- Job: hold one end of the pin on which a wheel-carrying rocker swings under a warehouse vehicle.
- Datum: the pin's axis, level. The steel deck's flat underside is 50 mm above it.
- Pin: plain steel, 20 mm diameter, 160 mm long. It must neither turn nor creep out.
- Two of these parts hold each pin, with 128 mm between their inner faces. A steel chassis rail stands against the outer face of one of them. The rocker fills the 128 mm and swings 2.7° each way.
- The rocker's underside is 30 mm below the axis. Stay above that.
- Load: 3,000 N upward on each part, if one rocker carries the whole robot, and 500 N along the pin.
- Indoors, dusty floor, some spilt drinks.
- 160 a year.

The pin pushes up and the deck is 50 mm away, so a flat plate welded by its top edge is enough. It is laser cut from 15 mm S235. Two plates and the 128 mm gap make 158 mm, which the 160 mm pin just spans.

On the 20 mm pin the bearing pressure is 3,000 / (20 x 15) = 10 MPa. The 500 N along the pin bends the plate at its weld. The top edge is 100 mm wide, so that stress is only about 7 MPa. From there the plate tapers to 48 mm and ends 24 mm below the axis, clear of the 30 mm limit.

Welding pulls plates out of line. The 20.03 mm holes are therefore drilled and reamed as a pair afterwards, from the side away from the rail. The drill's point alone is 6 mm long, so drill and reamer must run on through the near wall of the rail, a tube with 4 mm walls. An M8 thread runs up from the lower edge into the bore, for a set screw that stops the pin from turning or creeping.

The part in build123d (millimetres):

```python
"""Pivot lug. The pin's axis is z, and y points up to the deck."""

import functools
import math
from dataclasses import dataclass
from build123d import *

METRIC = {3: (0.5, 3.4, 5.5, 2.5, 6.5), 4: (0.7, 4.5, 7, 3, 8), 5: (0.8, 5.5, 8.5, 4, 9.5), 6: (1, 6.6, 10, 5, 11),
          8: (1.25, 9, 13, 6, 14), 10: (1.5, 11, 16, 8, 18), 12: (1.75, 13.5, 18, 10, 20), 20: (1.5, 22, 30, 17, 33)}
DECK_Z = 250
DECK_T = 10
RAIL_H = 80
ROCKER_H = 60
PIVOT_D = 20
LUG_T = 15
LUG_R = 24
CUT = Mode.SUBTRACT


@dataclass(frozen=True)
class Bore:
    """A hole from the face at `at`, into its -z. thread: tapped depth; sink: a counterbore's diameter and depth."""
    at: Location
    d: float
    depth: float
    thread: float = 0
    through: bool = True
    sink: tuple = ()
    reamed: bool = False
    cone: float = 0             # a countersink's diameter
    fine: float = 0             # the pitch, if it isn't the coarse one

    pitch = property(lambda h: h.fine or METRIC[h.d][0])


def tapped(places, m, depth, through=False):
    return [Bore(at, m, depth if through else depth + 2 * METRIC[m][0], depth, through) for at in places]


def facing(x, y, z, way):
    return Location(Plane((x, y, z), z_dir=way))


def chamfered(profile):
    """The corners (r, z) of a turned outline; a third number is that corner's chamfer."""
    out = []
    for k, (r, z, *c) in enumerate(profile):
        for other in (profile[k - 1], profile[(k + 1) % len(profile)]) if c else ():
            share = c[0] / math.dist((r, z), other[:2])
            out.append((r + (other[0] - r) * share, z + (other[1] - z) * share))
        out += [] if c else [(r, z)]
    return out


def turned(profile):
    with BuildPart() as body:
        with BuildSketch(Plane.YZ):
            with BuildLine():
                Polyline(chamfered(profile), close=True)
            make_face()
        revolve(axis=Axis.Z)
    return body.part


@functools.cache
def drill_shape(d, depth, thread, through, sink, cone):
    r = (d - METRIC[d][0]) / 2 if thread and not through else d / 2
    mouth = [(sink[0] / 2, 0), (sink[0] / 2, -sink[1]), (d / 2, -sink[1])] if sink else [(cone / 2 + 0.2, 0.2), (d / 2, (d - cone) / 2)] if cone else [(d / 2, 0)]
    step = [(d / 2, -thread), (r, -thread)] if r < d / 2 else []
    return turned([(0, mouth[0][1]), *mouth, *step, (r, -depth), (0, -depth - 0.6 * r * (not through))])


def drill(holes):
    add([h.at * drill_shape(h.d, h.depth, h.thread, h.through, h.sink, h.cone) for h in holes], mode=CUT)


def outline(points, radius=0):
    with BuildSketch() as flat:
        with BuildLine():
            Polyline(points, close=True)
        make_face()
        if radius:
            fillet(flat.vertices(), radius)
    return flat.sketch


RAIL_Z = DECK_Z - DECK_T - RAIL_H
PIVOT_Z = RAIL_Z + ROCKER_H / 2
LUG_H = DECK_Z - DECK_T - PIVOT_Z


def pivot_lug_flat():
    """About the pivot."""
    with BuildSketch() as flat:
        add(outline([(-LUG_R, -LUG_R), (LUG_R, -LUG_R), (LUG_H, LUG_H), (-LUG_H, LUG_H)]))
        fillet(flat.vertices().group_by(Axis.Y)[0], 12)
    return flat.sketch


LUG_SCREW = facing(0, -LUG_R, LUG_T / 2, (0, -1, 0))


def pivot_lug_holes():
    return [Bore(Pos(0, 0, LUG_T), PIVOT_D + 0.03, LUG_T, reamed=True), *tapped([LUG_SCREW], 8, LUG_R - PIVOT_D / 2 + 1, True)]


flat = pivot_lug_flat()
thickness = LUG_T
holes = pivot_lug_holes()

with BuildPart() as piece:
    extrude(flat, thickness, dir=(0, 0, 1))
    if holes:
        drill(holes)

result = piece.part
```
